One side wall of an open gearbox, which also carries the motor. Positions are in mm, rearward and up from the output axis.

- Bronze bushes are pressed in: 8 mm outside diameter at (0, 0); 5 mm at (16.69, 6.74) and (32.54, 13.15).
- Motor at (32.54, 28.15): boss 10 mm in diameter and 2 mm high, M2.5 threads 8.5 mm ahead and behind. Of the motor, only its shaft, pinion and screw heads may enter the gear room.
- Three posts take M3 screws at (-3, 19), (14, -12) and (49, 15).
- Room: floor at -17; a cross bar 9 ahead; a cover at +39.5. Between +27 and +29 the part passes through an opening from 13 to 53.
- Track pull and gear teeth together put up to 140 N on the output bush.
- Gears need true centre distances.
- 200 a year.

Four axes must keep their distances, and everything else is outline, so this is a flat plate. It is cut by laser from 2 mm DC01 steel. The bush seats and the motor's pilot hole are then reamed in one jig, because a laser edge is too rough for a press fit. Zinc plating keeps off rust; it is done before the reaming, because even 5 µm of zinc would take 0.01 mm off the diameter of each seat and make the press fits too tight.

Two millimetres equals the height of the motor's boss, which therefore ends flush with the gear side. The 10.05 mm pilot centres the motor, and its 2.9 mm screw holes only clamp. Under 140 N the output bush presses on its seat with 140 / (8 x 2) = 9 MPa.

The post holes are 3.1 mm, a close fit on M3 screws, so the plate lines up with the opposite wall.

The main outline stops at +23.5, below the opening. Only a lobe under 30 mm wide rises through it to +38, leaving nearly 4 mm of metal outside the motor screws.

The part in CadQuery (millimetres):

```python
"""High motor plate. x is rearward and y up; the output axis is at SPROCKET, (49, 47), not at the origin."""

from math import cos, radians, sin
import cadquery as cq


def polar(centre, radius, angle):
    return centre[0] + radius * cos(radians(angle)), centre[1] + radius * sin(radians(angle))


CLEAR = {2: 2.4, 2.5: 2.9, 3: 3.4, 4: 4.5}
SPROCKET = (49, 47)
STAGES = ((0.5, 13, 47), (0.6, 12, 45), (0.6, 12, 48))  # module, pinion, wheel, from the motor on
TRAIN_SLOPE = 22
CENTRES = [m * (a + b) / 2 for m, a, b in STAGES]
SHAFT_2 = polar(SPROCKET, CENTRES[2], TRAIN_SLOPE)
SHAFT_1 = polar(SHAFT_2, CENTRES[1], TRAIN_SLOPE)
MOTOR_ANGLE = {"right": 90, "left": -90}  # one motor above its first wheel and one below, so that they pass each other
MOTOR_AT = {side: polar(SHAFT_1, CENTRES[0], angle) for side, angle in MOTOR_ANGLE.items()}
MOTOR_BOSS = 10
MOTOR_HOLES = 17
GEARBOX_POSTS = ((46, 66), (63, 35), (98, 62))
PLATE_T = 2
SMALL_BUSH, LARGE_BUSH = (3, 5, 6.5, 2), (6, 8, 10, 4)  # bore, outside (sold r7, tight in H7), flange, length under the flange
MOTOR_PILOT = MOTOR_BOSS + 0.05
POST_HOLE = 3.1


def plate(corners, thickness):
    """A plate from corners (x, y, radius)."""
    body = cq.Workplane("XY").polyline([c[:2] for c in corners]).close().extrude(thickness)
    for x, y, radius in corners:
        body = body.edges(cq.selectors.NearestToPointSelector((x, y, thickness / 2))).fillet(radius)
    return body


corners = [(68, 30.5, 3), (103, 55, 4), (103, 67, 4), (96, 70.5, 3), (94, 85, 6), (69, 85, 6), (67, 70.5, 3)]
motor = MOTOR_AT["right"]

result = (
    plate([(41.5, 70.5, 4), (41.5, 38, 6), (60, 30.5, 4), *corners], PLATE_T)
    .faces(">Z")
    .workplane(origin=(0, 0, 0))
    .pushPoints(GEARBOX_POSTS)
    .hole(POST_HOLE)
    .pushPoints([SPROCKET])
    .hole(LARGE_BUSH[1])
    .pushPoints([SHAFT_1, SHAFT_2])
    .hole(SMALL_BUSH[1])
    .pushPoints([motor])
    .hole(MOTOR_PILOT)
    .pushPoints([(motor[0] + s * MOTOR_HOLES / 2, motor[1]) for s in (-1, 1)])
    .hole(CLEAR[2.5])
)
```
